A prosthetic hand has a metal frame, closed by two hard shells under a stretched cover. Design the palm half. x runs from the hand's base to the fingers, y from the frame plate's palm face toward the palm, z from the wrist axis toward the index finger.

- Cover's inside: about 94 mm wide at x 47, reaching y 51.5 at the ball of the thumb.
- The back half meets it at y 4.
- M3 screws come through the plate at (x, z) = (52, −15.5), (34, −15.5) and (49, 47.5).
- A frame post at x 67.5, z −6 ends at y 9.7 and may take load.
- Fingers swing 72° about x 84, y 4; the index knuckle's radius is 11.8.
- The thumb swings 55° about x 41, y 39, hub radius 10.5. Its pin, with an 8 mm head, enters along z.
- The thumb's metal bracket has a floor from z 27 to 31, which reaches x 47.5 and y 45.3, into the palm's wall.
- With the fingers closed, a 3 mm knuckle axle enters along z from the little finger's side at x 84, y 4, and a 5 mm tie rod at x 78, y 12. The tie rod swings with the fingers, in 12 mm bosses.
- Two M3 screws with 5.7 mm heads fix the hand to the wrist at x 3.5: one enters along y at z 0, the other along z at y 1.
- A handle presses the palm with 90 N.
- Twelve a year.

The surface is free-form, with openings on three sides and bosses inside. At twelve a year I print it in PA12 and need no mould.

The wall is 1.5 mm and follows the cover's inside. Three 7 mm bosses stand on the frame plate and take heat-set M3 inserts in 4 mm holes, which leaves 1.5 mm of nylon round each. The screws come from the back, so the palm has no heads in it.

Those bosses sit behind the front of the palm, where a handle presses. There I add a 5 mm pillar that ends 0.1 mm above the frame's post. As drawn it stays clear of the post, and under load it lands and passes the force to the frame.

The finger openings follow each knuckle's swing with 0.8 mm to spare, the thumb's with 0.5. An 8.6 mm hole lets the thumb's pin in, so the thumb can be fitted after the shell. The edge stops 0.05 mm short of the joint plane, so that both halves can seat on the frame. Printed PA12 strays by 0.2 mm or more, which can close this gap and the pillar's. At assembly I therefore file the edge or the pillar wherever it touches before the bosses seat.

CAD program (CadQuery, mm):

```python
"""Palm shell. Here y = 0 lies 1 mm above the frame plate's palm face: add 1 to get the brief's y."""

import math
import cadquery as cq

HAND_ROWS = [
    (-11, (0, -29.6), (-19, -22.7), (-29.2, -5), (-26, 15.5), (-13, 29), (6, 33), (21, 26), (29, 11), (29.2, -5), (19, -22.7)),
    (-2, (0, -31), (-20, -24), (-29.5, -4), (-26, 19), (-11, 32.5), (9, 36), (25, 29), (32, 13), (30, -5), (20, -24)),
    (8, (0, -33), (-19, -25), (-28, -1), (-23, 24), (-9, 37), (11, 41), (29, 33), (35, 16), (29, -4), (19, -26)),
    (24, (1, -34), (-17, -26), (-26, 3), (-20.5, 31), (-4, 47), (20, 53), (43, 47), (44, 24), (27, 0), (19, -27)),
    (38, (2, -35), (-15, -26), (-24, 6), (-19, 37), (-2, 55), (27, 60), (50, 54), (48, 27), (24, 5), (18, -26)),
    (47, (2, -35.5), (-14, -26), (-22.5, 8), (-18, 39), (-1, 57), (27, 62), (49, 56), (43, 30), (23, 8), (18, -26)),
    (53, (2, -36), (-13, -26), (-21.5, 9), (-17, 40), (-1, 58), (22, 61), (38, 56), (32, 32), (22.5, 8), (18, -26)),
    (58, (3, -36), (-12, -26), (-20.5, 10), (-16, 41), (-1, 58.5), (15, 60), (24, 53), (23, 31), (22, 7), (18, -26)),
    (68, (3, -36), (-11, -26), (-18, 11), (-14, 42), (-1, 59), (11, 60), (19, 52), (21, 30), (21, 6), (17, -26)),
    (80, (3, -35.5), (-9, -26), (-14.5, 12), (-12, 43), (-1, 59), (9, 60), (17, 52), (20, 30), (20, 5), (15, -26)),
    (89, (3, -33), (-6, -24), (-10, 12), (-9, 43), (-1, 57), (7, 58), (13, 51), (16, 30), (16, 5), (11, -25)),
    (94, (3, -27), (-3, -20), (-6, 12), (-5, 41), (0, 52), (6, 53), (10, 47), (12, 29), (12, 5), (8, -21)),
]
COVER_WALL, HAND_WALL, HAND_SHELL_X = 1.5, 1.5, -4
KNUCKLE = (84, 3)
FINGERS = {
    "index": (44, 11.8, 49, 11, 78, 6, 25, 12.5),
    "middle": (21, 11.8, 44, 10.8, 87, 1.5, 22, 10),
    "ring": (-1, 11.2, 43, 10.2, 88, 4.5, 22, 11),
    "little": (-20, 9.8, 36, 9.2, 88, 9, 18, 10),
}
FINGER_EDGES = {"index": (32.8, 57), "middle": (10.3, 32.2), "ring": (-11, 9.7), "little": (-31, -11.6)}
GRIP_RANGE = 72
GIVE = 5
PIVOT_D = 3
TIE_D = 5
TIE_CRANK = 10
TIE_ANGLE = 127
TIE_BOSS_D = 12
TIE_RUN = (-28, 46)
PLATE_Y = (-4, -1)
GUIDE_ROD_AXIS = (3.7, -6)
GUIDE_ROD_RUN = (20, 70)
GUIDE_ROD_POST = 5
BASE_THICK = 7
HAND_SHELL_SCREWS = [(52, -15.5), (34, -15.5), (49, 47.5)]
THUMB_HINGE, THUMB_RANGE = (41, 38), 55
THUMB_PATH = [(0, 0, 47, 9.6), (16, 28, 41, 9.2), (42.5, 28.7, 28.5, 6.3)]
THUMB_HUB_R, THUMB_TOP = 10.5, 57
WORM_Z = 37.5
WORM_WHEEL_WIDTH = 6
BRACKET_FLOOR = (27, 31)


def polar(radius, angle):
    return cq.Vector(radius * math.cos(math.radians(angle)), radius * math.sin(math.radians(angle)), 0)


TIE = cq.Vector(*KNUCKLE) + polar(TIE_CRANK, TIE_ANGLE)


def block(xs, ys, zs):
    size = [max(run) - min(run) for run in (xs, ys, zs)]
    return cq.Workplane("XY").box(*size, centered=False).translate((min(xs), min(ys), min(zs)))


def swept(centre, radius, first, last, bottom, top, reach=60):
    """The room that a bar of this half width takes as it swings about the centre from one angle to another."""
    start, end = polar(radius, first - 90), polar(radius, last + 90)
    corners = [end + polar(reach, last), polar(1.5 * reach, (first + last) / 2), start + polar(reach, first)]
    profile = (
        cq.Workplane("XY", origin=(*centre, bottom))
        .moveTo(start.x, start.y)
        .threePointArc(polar(radius, (first + last) / 2 + 180), end)
    )
    for corner in corners:
        profile = profile.lineTo(corner.x, corner.y)
    return profile.close().extrude(top - bottom)


def flowing(rings, wall=0, count=26):
    """A smooth solid through rings of points. With wall: the room inside it, whose ends stay flat."""
    steps = [max((q - p).Length for p, q in zip(a, b)) for a, b in zip(rings, rings[1:])]
    rates = [[(q - p) / h for p, q in zip(a, b)] for a, b, h in zip(rings, rings[1:], steps)]
    slopes = [rates[0], *([(p + q) / 2 for p, q in zip(a, b)] for a, b in zip(rates, rates[1:])), rates[-1]]
    grid = []
    for i in range(count):
        s, k = i * sum(steps) / (count - 1), 0
        while k < len(steps) - 1 and s > steps[k]:
            s, k = s - steps[k], k + 1
        t, h = s / steps[k], steps[k]
        grid.append([
            a * ((1 + 2 * t) * (1 - t) ** 2) + p * (t * (1 - t) ** 2 * h) + b * (t * t * (3 - 2 * t)) + q * (t * t * (t - 1) * h)
            for a, b, p, q in zip(rings[k], rings[k + 1], slopes[k], slopes[k + 1])
        ])
    wires = []
    for i, ring in enumerate(grid):
        before, after, size = grid[max(i - 1, 0)], grid[min(i + 1, count - 1)], len(ring)
        normal = (ring[size // 3] - ring[0]).cross(ring[2 * size // 3] - ring[0]).normalized()
        hand = math.copysign(1, normal.dot(after[0] - before[0]))
        square = normal * hand
        points = []
        for j, p in enumerate(ring):
            inward = (after[j] - before[j]).cross(ring[(j + 1) % size] - ring[j - 1]).normalized() * (hand * wall)
            if i in (0, count - 1):
                inward = inward - square * inward.dot(square)
                inward = inward + square * (wall * (-0.5 if i == 0 else 0.5))
            points.append(p + inward)
        edge = cq.Edge.makeSpline(points, periodic=True, parameters=list(range(size + 1)))
        wires.append(cq.Wire.assembleEdges([edge]))
    return cq.Workplane(obj=cq.Solid.makeLoft(wires))


def hand_body(depth):
    """The hand's shape at this depth under the cover's outside."""
    rings = []
    for x, *points in HAND_ROWS:
        p = [cq.Vector(x, y, z) for y, z in points]
        between = [(p[k] + p[(k + 1) % 10]) * 0.5625 - (p[k - 1] + p[(k + 2) % 10]) * 0.0625 for k in range(10)]
        ring = [q for pair in zip(p, between) for q in pair]
        rings.append(ring[-3:] + ring[:-3])
    return flowing(rings, depth)


outside = COVER_WALL + 0.03

# screw bosses
bosses = block((0, 1), (0, 1), (0, 1)).newObject([])
x, z = HAND_SHELL_SCREWS[2]
bosses = (
    cq.Workplane("XZ", origin=(0, PLATE_Y[1], 0))
    .pushPoints(HAND_SHELL_SCREWS[:2])
    .circle(3.5)
    .extrude(-30)
    .union(cq.Workplane("XZ", origin=(x, PLATE_Y[1], z)).circle(3.5).extrude(-8))
    .union(block((x - 1.5, x + 1.5), (KNUCKLE[1] + 0.1, 7), (z + 2.5, 70)))
)
# the palm bears on the guide rod's post
post = (GUIDE_ROD_RUN[1] - GUIDE_ROD_POST / 2, GUIDE_ROD_AXIS[0] + GUIDE_ROD_POST + 0.1, GUIDE_ROD_AXIS[1])
bosses = bosses.union(cq.Workplane("XZ", origin=post).circle(2.5).extrude(-30))
bosses = bosses.intersect(hand_body(outside + HAND_WALL / 2))

shell = (
    hand_body(outside)
    .cut(hand_body(outside + HAND_WALL))
    .intersect(block((HAND_SHELL_X, HAND_ROWS[-1][0] - 0.5), (KNUCKLE[1] + 0.05, 70), (-70, 70)))
)
for finger, (_, radius, _, _, flexion, *_) in FINGERS.items():
    low, high = FINGER_EDGES[finger]
    shell = shell.cut(
        swept(KNUCKLE, radius + 0.8, flexion - GRIP_RANGE, flexion + 12, max(low - 0.4, -30.3), min(high + 0.4, 56.3))
    )

# way of the tie rod's bosses
first, last = TIE_ANGLE - GRIP_RANGE - GIVE, TIE_ANGLE + GIVE
middle, half = (first + last) / 2, (TIE_BOSS_D + 1) / 2
inner, outer = TIE_CRANK - half, TIE_CRANK + half
start = polar(inner, first)
track = (
    cq.Workplane("XY", origin=(*KNUCKLE, TIE_RUN[0] - 0.5))
    .moveTo(start.x, start.y)
    .threePointArc(polar(inner, middle), polar(inner, last))
    .threePointArc(polar(TIE_CRANK, last) + polar(half, last + 90), polar(outer, last))
    .threePointArc(polar(outer, middle), polar(outer, first))
    .threePointArc(polar(TIE_CRANK, first) + polar(half, first - 90), start)
    .close()
    .extrude(TIE_RUN[1] - TIE_RUN[0])
)

# the opening in which the thumb swings
gap = 0.5
heading = math.degrees(math.atan2(THUMB_PATH[1][1], THUMB_PATH[1][0]))
thumb_room = swept(
    THUMB_HINGE, THUMB_HUB_R + gap, heading, heading + THUMB_RANGE, WORM_Z - WORM_WHEEL_WIDTH / 2 - gap - 1, THUMB_TOP + gap
)

shell = (
    shell.cut(track)
    .cut(thumb_room)
    .cut(cq.Workplane("XY", origin=(*KNUCKLE, -40)).circle((PIVOT_D + 0.6) / 2).extrude(20))
    .cut(cq.Workplane("XZ", origin=(BASE_THICK / 2, 20, 0)).circle(3.5).extrude(-25))
    .cut(cq.Workplane("XY", origin=(BASE_THICK / 2, 0, -20)).circle(3.5).extrude(-25))
)

palm = (
    shell.union(bosses)
    .cut(cq.Workplane("XZ", origin=(0, PLATE_Y[1], 0)).pushPoints(HAND_SHELL_SCREWS).circle(2).extrude(-5.5))
    .cut(cq.Workplane("XY", origin=(*THUMB_HINGE, THUMB_TOP)).circle(4.3).extrude(12))
    .cut(cq.Workplane("XY", origin=(TIE.x, TIE.y, -40)).circle((TIE_D + 0.6) / 2).extrude(20))
    .cut(
        block(
            (THUMB_HINGE[0] - 5, THUMB_HINGE[0] + 7),
            (25, THUMB_HINGE[1] + 7),
            (BRACKET_FLOOR[0] - 0.4, BRACKET_FLOOR[1] + 0.4),
        )
    )
)

result = palm
```
